Eight cable cores, six of them 1.3 mm thick and two 0.8 mm, come out of a turning tube in the middle of a circuit board and must reach solder pads on that board, which stands still. The joint turns by up to 170 degrees from its zero, and none of that motion may reach the solder. Heights are from the board's face. The tube ends at 2.0 mm, with a bore of 8.3 mm, and carries a magnet ring 14.6 mm across. A fixed cover lies at 6.0 mm. The pads are 2 mm apart at radius 24 mm, at 90 degrees. In one drive of the nine in each machine, a second set of eight cores leaves toward 0 degrees. Two M2 screws at radius 31 mm, at 55 and 235 degrees, are available. We need 9,000 a year.

The cores must be gripped before the solder and bent gently where they leave the tube. A bridge on the board's two screws does both and stands still. With its small teeth and curved mouth, at 9,000 a year, it is a moulding; glass-filled PBT keeps the thin arms stiff.

Its underside is 2.3 mm above the board, 0.3 mm clear of the turning tube. The mouth is 8.1 mm wide there, just inside the tube's bore, so the cores lean on the guide and not on the moving edge. From there it flares at a radius of 3.4 mm, 2.6 times the core.

Each comb has eight slots of 1.2 mm, which pinch the six thick cores by 0.1 mm. The two thin ones need a short sleeve there to be gripped. Its teeth end at 5.9 mm, so the cover keeps the cores in. A second comb at 0 degrees lets one moulding serve all nine drives. Posts of 4.6 mm carry the arms, which are only 1 mm thick under the screws.

CAD program (build123d, mm):

```python
"""Large cable guide. A bridge on the board's two screws, so it stands still. The cores leave the tube over its flare, and a comb grips each before its pad; the cover keeps them in."""

import math
from dataclasses import dataclass
from build123d import *

GAP = 0.5  # between links that turn on each other
LEG_CABLE = 4.5
ARM_CABLE = 3.4


@dataclass(frozen=True, eq=False)
class Drive:
    name: str
    d: float  # case
    length: float
    bearing: tuple  # crossed rollers: bore, outside, width
    nut: tuple  # the ring nut that clamps its inner ring: thickness, and the holes for its spanner
    gear: tuple  # second stage: ring outside, width
    stator: tuple  # outside, bore, stack, end winding
    cup_d: float  # bore of the magnet ring
    rotor_bearing: tuple  # bore, outside, width
    suns: tuple  # pitch diameters of the first and the second, and how many planets run round each
    shank_d: float  # of the first sun, in the rotor
    tube_d: float
    board_d: float
    encoders: tuple  # outside of the rotor's magnet ring and radius of its chip; the same for the output
    cable_d: float
    core_d: float  # one core of that cable
    plug: tuple  # its plug passes this hole in a link, end on, and this notch in the cover
    covers: tuple  # screws of the rear cover, and their number
    case_m: float  # radial screws that hold the case
    output: tuple  # screws, their number, their circle, thickness of the link under them
    dowel: float
    pin_d: float  # the motor's three terminal pins
    torque: tuple  # of the motor: rated, peak, N m
    grams: tuple  # stator, magnet ring, output bearing, rotor bearing, ring gears, sun, carrier
    shoulder: float = 0  # behind a bearing that goes in from the front

    hub_d = property(lambda a: a.bearing[0])
    pilot_d = property(lambda a: a.hub_d - 1)
    cover_m = property(lambda a: a.covers[0])
    way_d = property(lambda a: a.plug[0])
    gear_bore = property(lambda a: a.tube_d + 0.6)
    z_bearing = property(lambda a: -HUB_PROUD - a.nut[0])
    z_flange = property(lambda a: a.z_bearing - a.bearing[2])
    z_gear = property(lambda a: a.z_flange - a.shoulder)
    z_hub = property(lambda a: a.z_gear - HUB_FLANGE)
    z_web = property(lambda a: a.z_gear - a.gear[1])
    z_stack = property(lambda a: a.z_web - a.stator[3] - GAP)
    z_cup = property(lambda a: a.z_stack - a.stator[2] / 2)
    z_case = property(lambda a: a.z_stack - a.stator[2] - a.stator[3] - GAP - SPIGOT)
    z_cover = property(lambda a: a.z_case - SHIELD_T)
    z_land = property(lambda a: a.z_cover - SHIELD_STEP)
    z_board = property(lambda a: a.z_land - BOARD_PAD)
    z_recess = property(lambda a: a.z_board + RECESS)
    z_journal = property(lambda a: a.z_recess + SHIELD_LIP + a.rotor_bearing[2])
    z_screws = property(lambda a: a.z_gear - a.gear[1] / 2)
    headroom = property(lambda a: a.z_board - BOARD_T + a.length - COVER_T)  # between the board and the cover
    cover_r = property(lambda a: (a.d + a.stator[0]) / 4)
    board_r = property(lambda a: a.board_d / 2 - 3)
    coil_r = property(lambda a: (a.stator[0] + a.stator[1] - 3) / 4)
    cover_bore = property(lambda a: a.board_d + 2)


LARGE = Drive("Large", d=86, length=62, bearing=(50, 66, 8), nut=(2.5, 2.5), gear=(70, 10), stator=(75, 56, 20, 3), cup_d=49, rotor_bearing=(15, 24, 7), suns=(14, 13.6, 4), shank_d=12.6,
              tube_d=9.6, board_d=68, encoders=(42, 21.25, 14.6, 9.75), cable_d=LEG_CABLE, core_d=1.3, plug=(12, 20), covers=(2.5, 6), case_m=4, output=(4, 6, 40, 5), dowel=4, pin_d=1.5,
              torque=(1.9, 7), grams=(310, 85, 80, 10, 105, 8, 165))
SMALL = Drive("Small", d=58, length=54, bearing=(30, 41, 5), nut=(2, 1.5), gear=(45, 8), stator=(50, 36, 20, 2), cup_d=30, rotor_bearing=(12, 21, 7), suns=(11, 10.6, 4), shank_d=9,
              tube_d=6, board_d=45, encoders=(32, 16.25, 10, 7.5), cable_d=ARM_CABLE, core_d=1.1, plug=(12, 16), covers=(2, 6), case_m=3, output=(3, 4, 22, 3), dowel=3, pin_d=1.2,
              torque=(0.6, 1.8), grams=(145, 40, 20, 8, 36, 5, 45))
HUB_PROUD = 1.5
HUB_FLANGE = 1.5
SHIELD_T, SHIELD_LIP, SHIELD_STEP, SPIGOT, RECESS = 2, 0.8, 1, 1, 2.5
BOARD_T, BOARD_PAD, COVER_T = 1, 0.5, 1.5  # the pad insulates the board from the end shield, and takes its heat there
TUBE_WALL = 0.6
MAGNET_T = 1.5
TUBE_STOCK = {9.6: 9.525, 6: 5.9, 2: 1.9}  # the tube that is bonded into each bore
GUIDE_CLEAR, GUIDE_BEND = 0.3, 2.6  # the cable guide stands so far behind the tube's end; its flare has a radius of so many cores, and would narrow to so far inside the tube's bore, but the underside cuts it off at 0.12 inside
GUIDE_RIM, GUIDE_ARM, GUIDE_POST, GUIDE_GRIP = 0.6, 5, 4.6, 1  # round that flare; width of its two arms; their posts on the board, and their thickness under its screws
COMBS = {LARGE: (8, (11.5, 15.5), (90, 0)), SMALL: (6, (6.8, 9.8), (90,))}  # slots, their ends by radius, and the angles; the large one's second takes the right leg's cores at the waist
CORE_PITCH, CORE_GRIP = 2, 0.1  # of the slots and of the board's pads; slots and bushes are so much tighter than what they hold
BOARD_ANGLES = (55, 235)
BOARD_HOLE = 2.2


def around(at, r, angle, z=0):
    """A point at radius r and that angle on the plane at, z above it."""
    return at.from_local_coords((r * math.cos(math.radians(angle)), r * math.sin(math.radians(angle)), z))


def outline(points, r=0):
    face = Face(Wire.make_polygon([(u, v, 0) for u, v in points]))
    return face.fillet_2d(r, face.vertices()) if r else face


def guide_bore(a):
    return TUBE_STOCK[a.tube_d] - 2 * (TUBE_WALL + GUIDE_CLEAR)


def guide_flare(a):
    """The radius at which the flare runs out into the guide's face."""
    return guide_bore(a) / 2 + GUIDE_BEND * a.core_d


def guide_levels(a):
    """Above the board: the guide's underside, the face on which the cores lie, and the top of its combs."""
    return GAP + MAGNET_T + GUIDE_CLEAR, a.headroom - a.core_d - 0.1, a.headroom - 0.1


def guide_fans(a):
    """For each comb, the outline of the plate that leads to it, and the plane whose x points along its slots."""
    slots, (start, end), angles = COMBS[a]
    half, root = ((slots + 1) * CORE_PITCH - a.core_d + CORE_GRIP) / 2, guide_flare(a) + 0.2
    return [([(0, -root), (start, -half), (end, -half), (end, half), (start, half), (0, root)], Plane.XY.rotated((0, 0, angle))) for angle in angles]


a = LARGE

(under, crown, top), (slots, (start, end), _), bend = guide_levels(a), COMBS[a], GUIDE_BEND * a.core_d
flare, posts = guide_flare(a), [around(Plane.XY, a.board_r, k) for k in BOARD_ANGLES]
with BuildPart() as guide:
    with BuildSketch(Plane.XY.offset(under)):
        Circle(flare + GUIDE_RIM)
        Rectangle(2 * a.board_r - GUIDE_ARM, GUIDE_ARM, rotation=BOARD_ANGLES[0])
        add([at * outline(points) for points, at in guide_fans(a)])
    extrude(amount=crown - under)
    with BuildSketch(Plane.XY.offset(under)):
        SlotCenterToCenter(2 * a.board_r, GUIDE_ARM, rotation=BOARD_ANGLES[0])
    extrude(amount=GUIDE_GRIP)
    with BuildSketch():
        with Locations(posts):
            Circle(GUIDE_POST / 2)
    extrude(amount=under)
    for _, at in guide_fans(a):
        with BuildSketch(at.offset(crown)):
            with Locations(((start + end) / 2, 0)), GridLocations(0, CORE_PITCH, 1, slots + 1):
                Rectangle(end - start, CORE_PITCH - a.core_d + CORE_GRIP)
        extrude(amount=top - crown)
    with BuildSketch(Plane.XZ):
        with BuildLine():
            Polyline((flare, crown), (flare, crown + 0.05), (0, crown + 0.05), (0, crown - bend), (flare - bend, crown - bend))
            TangentArc((flare - bend, crown - bend), (flare, crown), tangent=(0, 1))
        make_face()
    revolve(axis=Axis.Z, mode=Mode.SUBTRACT)
    with Locations(posts):
        Cylinder(BOARD_HOLE / 2, 2 * top, mode=Mode.SUBTRACT)

result = guide.part
```
